Each rotor core of a stepper motor is a stack of 15 sheets, 7.5 mm high. This is the sheet that closes the stack. Angles are from a tooth gap's centre line, about the rotor's axis.

- The 14 sheets before it have 50 teeth. Once ground, they are 26.4 mm across and have round-bottomed gaps 1 mm wide and 0.8 deep. The closing sheet must continue them.
- The last of these presents five pegs, 1.5 mm wide and 0.3 high, on an 18.4 mm circle at 36°, 108°, 180°, 252° and 324°. Their distances scatter by up to 0.06 mm.
- A magnet or a collar lies flat against its other side.
- The core is bonded on a 12.2 mm sleeve, then ground to 26.4 mm, true to the sleeve's bearing journals.
- Fixture pins pass through at 0°, 72°, 144°, 216° and 288° on the same circle and need 1.6 mm openings.
- The yearly need is 60,000.

A flat outer face rules out pegs here, so this sheet is pierced where the others are half-sheared. It is stamped from the same 0.5 mm M400-50A and has the same outline.

Five tight holes would jam on pegs whose distances scatter. Only two of them grip. A round 1.5 mm hole at 36° fixes the position, and a slot at 180°, 1.5 mm wide and 1.8 long, fixes the angle. The slot points at the round hole, so it absorbs the scatter between the two pegs without letting the sheet turn. The other three holes are 1.8 mm and clear their pegs by 0.15 mm all round.

The pegs are 0.3 mm high in a 0.5 mm sheet, so they end below its face.

The bore is 12.26 mm, which leaves 0.03 mm all round for adhesive. The five fixture holes lie ten teeth apart, so any way onto the pins gives the same tooth position.

The model shows the sheet as ground, without stock on its teeth. Stamped at 26.4 mm, a core that sits 0.03 mm off centre would come true only at 26.34 mm, and the 0.05 mm air gap would grow to 0.08. The die must therefore cut all 15 sheets 26.6 mm across, with the floors of the gaps where they are, so 0.9 mm deep before grinding. That leaves at least 0.07 mm a side to grind.

The model, in CadQuery:

```python
"""Rotor end lamination."""

from math import atan2, cos, degrees, radians, sin
import cadquery as cq

SHEET = 0.5
BORE = 26.5
TOOTH_GAP = 1
LOCK_D = 1.5
LOCK_ROOM = 0.3  # in a stack's last sheet: along its slot, and across the holes that only clear their pegs
AIR_GAP = 0.05  # between the rotor's teeth and the stator's bore, BORE
ROTOR_D = BORE - 2 * AIR_GAP
ROTOR_TEETH, ROTOR_GAP_DEPTH = 50, 0.8
PIN_HOLES, PIN_HOLE_D, PIN_CIRCLE = 5, 1.6, 18.4  # ten teeth apart, so every way onto the fixture gives the same offset
BOND = 0.06  # play for the adhesive; the bonded cores are ground true to the journals while the magnet is still unmagnetised
ABUTMENT_D = 12
SEAT_LEAD_IN = 0.1
SLEEVE_D = ABUTMENT_D + 2 * SEAT_LEAD_IN  # the cores' seat


def polar(radius, angle):
    return radius * cos(radians(angle)), radius * sin(radians(angle))


def turned(point, angle):
    (a, b), (c, s) = point, polar(1, angle)
    return a * c - b * s, a * s + b * c


ROTOR_PINS = [polar(PIN_CIRCLE / 2, k * 360 / PIN_HOLES) for k in range(PIN_HOLES)]
ROTOR_LOCKS = [turned(p, 180 / PIN_HOLES) for p in ROTOR_PINS]


def rotor_sheet():
    return (
        cq.Workplane("XY")
        .circle(ROTOR_D / 2)
        .circle((SLEEVE_D + BOND) / 2)
        .extrude(SHEET)
        # the round-bottomed gaps between the teeth, open at the rim
        .polarArray(ROTOR_D / 2 - ROTOR_GAP_DEPTH + TOOTH_GAP, 0, 360, ROTOR_TEETH)
        .slot2D(2 * TOOTH_GAP, TOOTH_GAP)
        .cutBlind(SHEET)
        .pushPoints(ROTOR_PINS)  # for the fixture that sets the cores' offset
        .circle(PIN_HOLE_D / 2)
        .cutBlind(SHEET)
    )


def end_holes(locks):
    """In a stack's last sheet: the round hole that grips its peg, the middle and the angle of the slot that grips the peg across from it, and the clearance holes."""
    hole, far = locks[0], locks[len(locks) // 2]
    angle = degrees(atan2(far[1] - hole[1], far[0] - hole[0]))
    return hole, far, angle, [p for p in locks if p not in (hole, far)]


hole, slot, slot_angle, clear = end_holes(ROTOR_LOCKS)
result = (
    rotor_sheet()
    .pushPoints([hole])
    .circle(LOCK_D / 2)
    .cutBlind(SHEET)
    .pushPoints([slot])
    .slot2D(LOCK_D + LOCK_ROOM, LOCK_D, slot_angle)
    .cutBlind(SHEET)
    .pushPoints(clear)
    .circle((LOCK_D + LOCK_ROOM) / 2)
    .cutBlind(SHEET)
)
```
